- Turns a motor's rotation into a circular orbit of radius 1.5 mm for a tube mixer's head, up to 2,000 rpm.
- Datum: the motor's mounting face and shaft axis, z up.
- Shaft: 12 across, ending at +25, with a flat 5.5 from its axis over the last 20.
- The motor's seat surrounds the shaft up to +8 with a bore of 32.
- Two 6804 bearings (20 x 32 x 7) sit on the offset axis, at +17 to +24 and +34 to +41. Their inner rings end at 23.8 across; the outer rings, which do not turn with the crank, begin at 25.4.
- A counterweight 12 thick sits on the offset axis from +49. Its D-shaped hole is 14.4 across, with the flat 5.2 from that axis on the side of the throw. It pulls with 71 N.
- Bearing loads: about 320 N on the upper, 190 N the opposite way on the lower.
- 2,000 a year.

Nearly everything here is round about one of two axes 1.5 mm apart, so the part is turned from C45 bar in two settings, and the journal is ground.

A hub 26 mm across takes the shaft in a 12 mm bore 23 mm deep. An M5 set screw at +11.5, clear above the motor's seat, bears on the shaft's flat. The bore reaches up inside the journal, which keeps the crank short. The thinnest wall is 2 mm, at the relief groove beside the lower bearing.

A shoulder 22.5 mm across and 1 mm high touches only the inner ring and keeps the hub off the outer one. The journal is 19.98 mm, so the inner rings slide on. A groove for a standard circlip at +42 holds them, with a spacer ring 20 x 22.5 x 1 between the upper inner ring and the circlip. Straight on the bearing, at +41, the circlip would rub: its lugs reach 27 mm across and would lie with no gap on the upper outer ring, which begins at 25.4. The spacer ring touches only the inner ring and holds the lugs 1 mm clear. It is a loose piece, turned from steel, and is asked of the assembly's designer.

On top, a 14 mm spigot has a flat 5 mm from its axis, which keys the counterweight opposite the throw. It is 11.5 mm long, shorter than the weight is thick, so a washer and a screw in its M5 thread clamp the weight and not the spigot.

The part in CadQuery (millimetres):

```python
"""Eccentric. The motor's mounting face is at z = 67."""

import math
import cadquery as cq


def lean(height, degrees):
    return height * math.tan(math.radians(degrees))


TOWER_Z = 75
THROW = 1.5
SHAFT_D = 12
POST_H = 25
PLATE_T = 8
BEARING_BOSS_L = 24
LEAD_IN = 0.5
PLATE_Z = TOWER_Z + POST_H
WEB_Z = PLATE_Z + PLATE_T
MAIN_Z = WEB_Z - BEARING_BOSS_L
MAIN_BEARING = (20, 32, 7)
MAIN_GROOVE = (19, 1.3)
SPACER_T = 1  # a ring 20 x 22.5 on the upper inner ring keeps the circlip's lugs off the outer ring
GROOVE_Z = WEB_Z + SPACER_T
JOURNAL_D = MAIN_BEARING[0] - 0.02
ECCENTRIC_D, ECCENTRIC_Z, ECCENTRIC_L, SHOULDER_D, STEM_D = 26, 70, 13, 22.5, 19.8
ECCENTRIC_BORE, ECCENTRIC_THREAD = (SHAFT_D, 11.8, 23, 24), (5, 4.2, 13, 15.5)  # size, drill and their depths
SET_SCREW_Z = 78.5
SPIGOT_D, SPIGOT_FLAT, SPIGOT_L = 14, 5, 11.5
WEIGHT_Z = 116


def offset_section():
    """The eccentric's offset part, upward from its hub: shoulder, relief, journal, circlip groove, stem and spigot."""
    r, root, slot, end = JOURNAL_D / 2, MAIN_GROOVE[0] / 2, MAIN_GROOVE[1], WEIGHT_Z + SPIGOT_L
    return [(SHOULDER_D / 2, ECCENTRIC_Z + ECCENTRIC_L), (SHOULDER_D / 2, MAIN_Z), (root, MAIN_Z), (root, MAIN_Z + slot), (r, MAIN_Z + slot), (r, GROOVE_Z),
            (root, GROOVE_Z), (root, GROOVE_Z + slot), (STEM_D / 2, GROOVE_Z + slot), (STEM_D / 2, WEIGHT_Z - LEAD_IN), (STEM_D / 2 - LEAD_IN, WEIGHT_Z),
            (SPIGOT_D / 2, WEIGHT_Z), (SPIGOT_D / 2, end - LEAD_IN), (SPIGOT_D / 2 - LEAD_IN, end)]


def blind(d, drill, length, depth):
    """A tapped or reamed hole from z = 0 downward, over its drilled hole and the drill's point."""
    return (
        cq.Workplane("XZ")
        .polyline([(0, 0), (d / 2, 0), (d / 2, -length), (drill / 2, -length), (drill / 2, -depth), (0, -depth - lean(drill / 2, 20))])
        .close()
        .revolve(360, (0, 0), (0, 1))
    )


section = offset_section()
hub = cq.Workplane("XY", origin=(0, 0, ECCENTRIC_Z)).circle(ECCENTRIC_D / 2).extrude(ECCENTRIC_L)
bore = blind(*ECCENTRIC_BORE).rotate((0, 0, 0), (1, 0, 0), 180).translate((0, 0, ECCENTRIC_Z))
flat = cq.Workplane("XY", origin=(THROW + SPIGOT_FLAT, 0, WEIGHT_Z)).box(SPIGOT_D, SPIGOT_D, SPIGOT_L, centered=(False, True, False))
thread = blind(*ECCENTRIC_THREAD).translate((THROW, 0, WEIGHT_Z + SPIGOT_L))
set_screw = cq.Workplane("XZ", origin=(0, 0, SET_SCREW_Z)).circle(2.5).extrude(-ECCENTRIC_D)

eccentric = (
    cq.Workplane("XZ", origin=(THROW, 0, 0))
    .polyline([(0, section[0][1]), *section, (0, section[-1][1])])
    .close()
    .revolve(360, (0, 0), (0, 1))
    .union(hub)
    .cut(bore)
    .cut(flat)
    .cut(thread)
    .cut(set_screw)
)

result = eccentric
```
